Needed: a seal between the lid and the base of a motor's terminal box, IP65, against coolant and oil. 10,000 a year.

Dimensions are from the centre of the box's opening.

- Opening: 44 × 72 mm, its corners cut off at 45° by 6.4 mm and rounded to 3.5 mm.
- The base has a flat rim round this opening.
- The lid has a recess 1.6 mm deep, which reaches 2.9 mm outwards from the opening all round. Beyond it, bare metal must touch bare metal, because the joint also carries the cable screens' earth.
- Four M3 screws at (±22.5, ±36.5), outside the recess, close the lid.
- The seal has to stay with the lid when a fitter lifts it off.

The metal rims must meet, so the recess alone decides the squeeze. Sheet of 2 mm in a 1.6 mm recess is pressed by 0.4 mm, or 20%, however hard the screws are tightened.

A flat ring cut from NBR sheet on a steel-rule die does this with a cheap tool, and NBR suits oil and coolant. A moulded profile would need a mould for no better seal here.

The outline follows the opening at 2.5 mm outside it, which makes the ring 49 × 77 mm. That leaves 0.4 mm to the recess's wall, so the ring drops in easily and has somewhere to spread. Inside, it laps 0.2 mm into the opening, so the whole inner edge of the base's rim is covered. The ring is 2.7 mm wide in all. It is glued into the lid, which keeps it in place when the box is opened.

CAD program (OpenSCAD, mm):

```openscad
// Lid gasket.

$fn = 96;

OPENING_W = 44;
OPENING_L = 72;
OPENING_CORNER = 6.4;
OPENING_R = 3.5;
GASKET_W = 2.5;
GASKET_LAP = 0.2;
GASKET_T = 2;

eps = 0.01;

// The box's opening: its corners are cut back round the lid screws.
module opening(grow = 0) {
    w = OPENING_W / 2;
    l = OPENING_L / 2;
    c = OPENING_CORNER;

    offset(r = OPENING_R + grow)
        offset(delta = -OPENING_R)
            polygon([
                [w - c, -l], [w, c - l], [w, l - c], [w - c, l],
                [c - w, l], [-w, l - c], [-w, c - l], [c - w, -l]
            ]);
}

difference() {
    linear_extrude(GASKET_T)
        opening(GASKET_W);
    translate([0, 0, -eps])
        linear_extrude(GASKET_T + 2 * eps)
            opening(-GASKET_LAP);
}
```
